One bolt draws the two jaws of a wire clamp together, 200,000 clamps a year. It runs in an ISO 4032 M8 nut, 6.8 mm high, held in the lower jaw. All distances are from the top of the washer it bears on (bore 8.4, outside 21.5 mm).

As supplied, the nut's near face is 50.5 mm away, and the nut must be fully engaged. Tightening brings it to 36.5 mm. The fitter also opens the clamp by 4.4 mm, and the bolt must not leave the nut then. The jaw ends 17 mm beyond the nut's near face; up to 6 mm of bolt may stand out there when shut.

A plastic driving head will be moulded on. It must pass 9 N m to the bolt and must not pull off. The head has to fit inside a 22 mm plastic collar. Tension reaches 5.6 kN. The clamp stays outdoors.

Full engagement as supplied needs 50.5 + 6.8 = 57.3 mm, plus a 0.6 mm point, so the bolt is M8 × 58. Opened by 4.4 mm, it still has 3.1 mm in the nut; fully shut, it stands 4.5 mm out of the jaw.

The head is a hexagon 13 mm across flats and 4.8 mm high, which passes the torque to the plastic. Under it is a round shoulder, 12 mm across and 1.6 mm high. The shoulder bears on the washer steel to steel, and the hexagon overhangs it, so the plastic closes underneath and cannot pull off.

At 5.6 kN the thread's 36.6 mm² carries 153 MPa, far below the 640 MPa yield of class 8.8. Boron steel heads cold and hardens to that class. The thread is rolled over the last 48 mm, a 0.2 mm radius eases the corner under the shoulder, and zinc flake protects against rain.

CAD program (CadQuery, mm):

```python
"""Bolt. The shoulder bears on the washer, and lets the plastic driving head close under the hexagon."""

import math

import cadquery as cq

THREAD_D = 8.0
BOLT_L = 58.0
POINT = 0.6
BOLT_AF, BOLT_HEAD_H, SHOULDER_D, SHOULDER_H, SHANK_R = 13.0, 4.8, 12.0, 1.6, 0.2

shoulder = cq.Workplane("XY").circle(SHOULDER_D / 2).extrude(SHOULDER_H)
head = (
    cq.Workplane("XY")
    .workplane(offset=SHOULDER_H)
    .polygon(6, BOLT_AF / math.cos(math.pi / 6))
    .extrude(BOLT_HEAD_H)
)

bolt = (
    cq.Workplane("XY")
    .circle(THREAD_D / 2)
    .extrude(-BOLT_L)
    .edges("<Z")
    .chamfer(POINT)
    .union(shoulder)
    .edges(cq.selectors.BoxSelector((-5, -5, -1), (5, 5, 1), boundingbox=True))
    .fillet(SHANK_R)
    .union(head)
)

result = bolt
```
